- Clamps a microplate in its nest on a shaker by pressing on the rear left corner.
- Datum: where the seated plate's left and rear edges would meet; x right, y to the rear, z up from the platform, in mm.
- Plate: corner radius 3.2. It drops in from above and may sit up to 0.6 too far back or left.
- It must be driven forward and to the right: at least 4.2 N each way, at 100 g and 1,600 rpm.
- Guide, fixed: a slot 10.6 wide centred at x 2.2, with its front wall from y 2.7 to 4.5. Behind that the room is 14.2 wide, to y 11.4. Its roof is at z 7.3; the platform is the floor.
- Spring: 4.5 outside, axis at z 2.4, from the rear wall forward to y 3.9 when a plate is seated. It gives 8.6 N there.
- With no plate, the pusher must stay in its guide.
- Up to 80 °C, water and ethanol.
- 4,000 a year.

One spring has to press two ways, so the face is slanted 28°. Of 8.6 N forward it makes 8.6 × tan 28° = 4.6 N to the right, above the 4.2 N needed. A slant of 25° would make only 8.6 × tan 25° = 4.0 N, 0.2 N short.

The plate comes from above, so the face is upright only for the lowest 0.8 mm. Above that it leans back, 3.3 mm in all at the top. With the pusher 1.2 mm forward in an empty nest, the top of the ramp still lies behind any position the plate can take, and the plate's own edge drives the pusher back.

The body is 10 mm wide and 7 mm high, with 0.3 mm of play. Ears 1.8 mm wide catch behind the guide's front wall and stop it after 1.2 mm. A pocket open below and behind takes the spring, and lets the part leave the mould in one pull.

Glass-filled PBT takes up little water, so the sliding fit stays free after washing.

The part in build123d (millimetres):

```python
"""Pusher.

The origin is on the foot of the slanted face, midway across the body: with a plate seated, at x 2.2, y -0.1, z 0 from the brief's datum.
The constants that place things count from the middle of the plate holder, at x 42.4, y -60.3 from that datum.
"""

from math import cos, radians, tan
from build123d import *

SBS_L = 127.76
SBS_W = 85.48
SBS_R = 3.2
NEST = (86.1, 128.4)
NEST_FRONT = -67.5
PLATE_AT = ((NEST[0] - SBS_W) / 2, NEST_FRONT + SBS_L / 2)
PUSHER_X = -40.2
PUSHER_W = 10
PUSHER_L = 10.4
PUSHER_H = 7
PUSHER_EAR = 1.8
PUSHER_TRAVEL = 1.2
PUSHER_SLANT = 28  # makes 4.6 N to the right of the spring's 8.6 N forward
PUSHER_RAMP = [(0, 0.8), (1.1, 4.4), (3.3, PUSHER_H)]  # its top lies behind any plate that the nest lets in
PUSHER_Y = (PLATE_AT[1] + SBS_L / 2 - SBS_R + SBS_R / cos(radians(PUSHER_SLANT))
            + (PUSHER_X - PLATE_AT[0] + SBS_W / 2 - SBS_R) * tan(radians(PUSHER_SLANT)))
GUIDE_FRONT = 63
GUIDE_WALL = 1.8
SPRING_D = 4.5
SPRING_SEAT = 4


def across(outline, half=200):
    """A side profile (y, z), drawn out along x."""
    with BuildPart() as prism:
        with BuildSketch(Plane.YZ):
            Polygon(*outline, align=None)
        extrude(amount=half, both=True)
    return prism.part


def pusher_outside():
    ears = PUSHER_Y + PUSHER_L - GUIDE_FRONT - GUIDE_WALL - PUSHER_TRAVEL  # they stop it when the nest is empty
    with BuildPart() as outside:
        with BuildSketch():
            with Locations((0, PUSHER_L)):
                Rectangle(PUSHER_W, PUSHER_L + PUSHER_W / 2, align=(Align.CENTER, Align.MAX))
                Rectangle(PUSHER_W + 2 * PUSHER_EAR, ears, align=(Align.CENTER, Align.MAX))
        extrude(amount=PUSHER_H, taper=0.5)
        with Locations(Rot(0, 0, PUSHER_SLANT)):
            add(across([(-PUSHER_W, 0), (0, 0), *PUSHER_RAMP, (-PUSHER_W, PUSHER_H)]), mode=Mode.SUBTRACT)
    return outside.part


with BuildPart() as pusher:
    add(pusher_outside())
    with BuildSketch():
        with Locations((0, SPRING_SEAT)):
            Rectangle(SPRING_D + 0.5, PUSHER_L, align=(Align.CENTER, Align.MIN))
    extrude(amount=SPRING_D + 0.4, taper=0.5, mode=Mode.SUBTRACT)

result = pusher.part
```
